**Busbar for one phase of a 12 kV ring main unit**

- It joins two ring switches and a breaker inside a tank of SF6. It carries 630 A, and 20 kA for 4 s.
- All connections lie on one horizontal line. From the first bolt, the M8 bolts are at 0 and 26 mm (first switch), 375 and 401 (second switch), 665 and 691 (breaker). The mating contacts reach 16 mm above the line and lie flat against the front.
- Each switch's arc chute hangs on the bar's rear face by two M5 screws, at −64 and −40, and at 311 and 335. They are fitted from behind.
- The earthed roof is 51 mm above the line. Live metal keeps 35 mm from earth, for a 75 kV impulse.
- The next phase is 140 mm away. At a peak of 50 kA, the bars push each other with 2 × 10⁻⁷ × 50 000² / 0.14 = 3.6 N/mm.
- Three phases and 300 units make 900 a year.

The roof sets the width. With 35 mm of clearance, 16 mm remain above the line, so the bar is 32 mm wide. At 8 mm thick, and with its edges rounded, it has 248 mm², or 2.5 A/mm² at 630 A.

I saw it from round-edged copper bar to 787 mm. The edges have R3 and the ends are rounded in the same way, because a sharp edge would concentrate the field just where the clearance is smallest. Silver plating keeps the bolted joints low in resistance.

Six Ø9 holes take the M8 bolts. The four chute holes are tapped M5 in the bar itself, which saves nuts.

The longest free span is 349 mm. Taken as clamped at its bolts, it sees 3.6 × 349² / 12 = 36 N m in a short circuit, about 160 MPa across a bolt hole. That suits half-hard copper. After 4 s at 20 kA the bar is near 300 °C, which remains to be tested.

CAD program (OpenSCAD, mm):

```openscad
// Busbar. Round-edged bar; its ends are rounded like the edges.
// Seen from the front, with y up: the first M8 bolt is at x = 222, the line of bolts is y = 0, and the rear face is z = 0.

$fn = 96;

RING_W = 375;
AXIS_X = [222, RING_W + 222, 1024];  // middle of each drive
BAR_W = 32;
BAR_T = 8;
BAR_EDGE = 3;
BUS_BOLT_DX = [0, 26];
CHUTE_SCREW_DX = [-40, -64];
TERMINAL_X = 900;
TERMINAL_BOLT_DX = [-13, 13];

BUS_BOLT_X = [
    for (i = [0, 1], dx = BUS_BOLT_DX) AXIS_X[i] + dx,
    for (dx = TERMINAL_BOLT_DX) TERMINAL_X + dx
];
BUS_SCREW_X = [for (i = [0, 1], dx = CHUTE_SCREW_DX) AXIS_X[i] + dx];

eps = 0.01;

// Disc with rounded top and bottom edges
module round_disc(d, h, r) {
    rotate_extrude()
        intersection() {
            translate([-d / 2, 0])
                offset(r = r) offset(delta = -r) square([d, h]);
            square([d / 2, h]);
        }
}

module rod(d, z0, z1, at = [[0, 0]]) {
    for (p = at)
        translate([p[0], p[1], z0])
            cylinder(d = d, h = z1 - z0);
}

module bar() {
    difference() {
        hull()
            for (x = [min(BUS_SCREW_X), max(BUS_BOLT_X)])
                translate([x, 0, 0])
                    round_disc(BAR_W, BAR_T, BAR_EDGE);
        rod(9, -eps, BAR_T + eps, [for (x = BUS_BOLT_X) [x, 0]]);
        rod(5, -eps, BAR_T + eps, [for (x = BUS_SCREW_X) [x, 0]]);
    }
}

bar();
```
